A lever turns a floating ball inside a gas valve through this piece, with up to 3 N m, while gas at 100 bar (150 in proof) tries to push it out. Heights run from the ball's centre: the 18 mm ball has a slot 4 mm wide with its floor at 6.5; the body's bore is 9.2 mm up to 12.5 and 11.2 mm up to 14.2; a loose bearing ring of 7 mm bore lies on that, followed by PTFE packing up to 21.2 and a hollow bolt of 7.1 mm bore up to 42.2, which alone holds ring and packing down; and the lever's 7 mm bore runs from 43 to 53, with an M6 set screw at 49.3 whose axis runs along the ball's slot. The gas may be oxygen, and the yearly need is 1,500.

The stem has to be safe against blow-out, so it carries a collar, 11 mm across and 1.5 mm thick, that the bearing ring traps. Gas on the 7 mm shaft lifts it with about 380 N at 100 bar. But the stem goes in from above, so only the packing bolt keeps ring and collar down: if that bolt is unscrewed under pressure, the stem shoots out. Entry from inside would cure that, but a stem 45.8 mm long can't be stood up in the 19 mm bore that takes the ball. The valve therefore needs a warning to vent the line, with the lever halfway so that the ball's chamber empties too, before the bolt is loosened. Its place is the lever, which covers the bolt and has to come off first: I ask the lever's designer to laser-mark "VENT LINE WITH LEVER HALFWAY BEFORE LOOSENING PACKING BOLT" on its top, in four lines of letters 2.5 mm high. I turn the stem from cold-drawn 316L bar of 380 MPa yield, with a fine surface where the packing runs, and mill the tang and the flat. A centre hole in the top supports the slender shaft on the lathe.

The tang is 3.9 mm thick in the 4 mm slot, 9 mm wide, and ends 0.2 mm above the slot's floor, so the ball can float along it. It is the weakest section in twist: 3,000 / (0.25 x 9 x 3.9²) gives about 90 MPa, well inside the 220 MPa or so at which the cold-drawn bar yields in shear.

At the top, a flat 8 mm long takes the set screw, which fixes the lever's angle on the stem.

The model, in FreeCAD:

```python
"""Stem."""

import math
import FreeCAD as App
import Part
from FreeCAD import Vector

EDGE = 0.5
PLAY = 0.05
CENTRE_DEPTH = 1.5
SLOT_W = 4
SLOT_Z = 6.5
STEM_D, STEM_TOP, STEM_FLAT, STEM_FLAT_L, TANG_D, TANG_H = 7, 52.5, 0.8, 8, 9, 3
STEM_COLLAR_D = 11
STEM_COLLAR_Z = 12.5
STEM_COLLAR_T = 1.5


def boss(d, z0, z1, low=0, high=0):
    """A round step, chamfered at its low and high end."""
    r = d / 2
    step = Part.makeCylinder(r, z1 - high - z0 - low, Vector(0, 0, z0 + low))
    if low:
        step = step.fuse(Part.makeCone(r - low, r, low, Vector(0, 0, z0)))
    if high:
        step = step.fuse(Part.makeCone(r, r - high, high, Vector(0, 0, z1 - high)))
    return step


TANG_Z, TANG_W = SLOT_Z + 0.2, SLOT_W - 2 * PLAY

stem = boss(TANG_D, TANG_Z, STEM_COLLAR_Z, low=0.2)
stem = stem.fuse(boss(STEM_D - PLAY, STEM_COLLAR_Z, STEM_TOP, high=EDGE))
stem = stem.fuse(boss(STEM_COLLAR_D, STEM_COLLAR_Z, STEM_COLLAR_Z + STEM_COLLAR_T))
stem = stem.removeSplitter()

stem = stem.cut(Part.makeCone(0, CENTRE_DEPTH * math.tan(math.radians(30)), CENTRE_DEPTH,
                              Vector(0, 0, STEM_TOP - CENTRE_DEPTH)))  # centre hole
for x in (-TANG_W / 2 - TANG_D, TANG_W / 2):
    stem = stem.cut(Part.makeBox(TANG_D, TANG_D, TANG_H, Vector(x, -TANG_D / 2, TANG_Z)))
stem = stem.cut(Part.makeBox(STEM_D, STEM_D, STEM_FLAT_L,
                             Vector(-STEM_D / 2, STEM_FLAT - 1.5 * STEM_D, STEM_TOP - STEM_FLAT_L)))

result = stem.removeSplitter()
Part.show(result)
```
